Two small hose pumps in an analyzer may still turn while its door is open. Each needs a front that keeps fingers off the rollers and lets the technician see whether the hose is worn.

Sizes in mm from the pump's axis, seen from the front:

- The pump housing's flat front is 44 wide, and reaches 22 below and 24 above the axis.
- Its open track is 32 wide.
- The wheel, 27 in diameter, turns 1 behind that front face.
- Three M3 screws pass through cover and housing into the wall behind: (−17, −17), (17, −17) and (7, 20.5).
- The next pump's axis is 50 away.
- A finger may press with 20 N; the part must not touch the wheel.
- Leaked buffer may wet it.

800 a year are needed.

Seeing the hose means a clear sheet, and the housing's front is flat, so the cover is laser-cut acrylic with no forming.

It takes the housing's full outline, 44 × 46 mm, with corners rounded by 5 mm. That closes the track toward the front and leaves 6 mm to the next pump. Three 3.4 mm holes match the screws, which clamp cover and housing together. Taking them out opens the pump for a new hose, but also frees the housing from the wall.

The thickness follows from the finger's push. Across the 32 mm track, 20 N bows a 2 mm sheet by about 0.0116 × 20 × 32² / 2280 = 0.1 mm, a tenth of the gap to the wheel. Buffer does not harm acrylic.

The part in OpenSCAD (millimetres):

```openscad
// Roller cover.

$fn = 96;

PANE_T = 2;
CLEAR = 3.4;
PUMP_BODY = 44;
PUMP_Y = [-22, 24];
PUMP_HOLES = [[-17, -17], [17, -17], [7, 20.5]];
CORNER_R = 5;
eps = 0.01;

// A rectangle between bounds.
module span(x0, x1, y0, y1, r) {
    translate([x0 + r, y0 + r])
        offset(r = r)
            square([x1 - x0 - 2 * r, y1 - y0 - 2 * r]);
}

// A rectangular pad.
module pad(x0, x1, y0, y1, height, r) {
    linear_extrude(height)
        span(x0, x1, y0, y1, r);
}

// Holes through the pane.
module holes(points, d, depth) {
    for (p = points)
        translate([p[0], p[1], -eps])
            cylinder(d = d, h = depth + 2 * eps);
}

difference() {
    pad(-PUMP_BODY / 2, PUMP_BODY / 2, PUMP_Y[0], PUMP_Y[1], PANE_T, CORNER_R);
    holes(PUMP_HOLES, CLEAR, PANE_T);
}
```
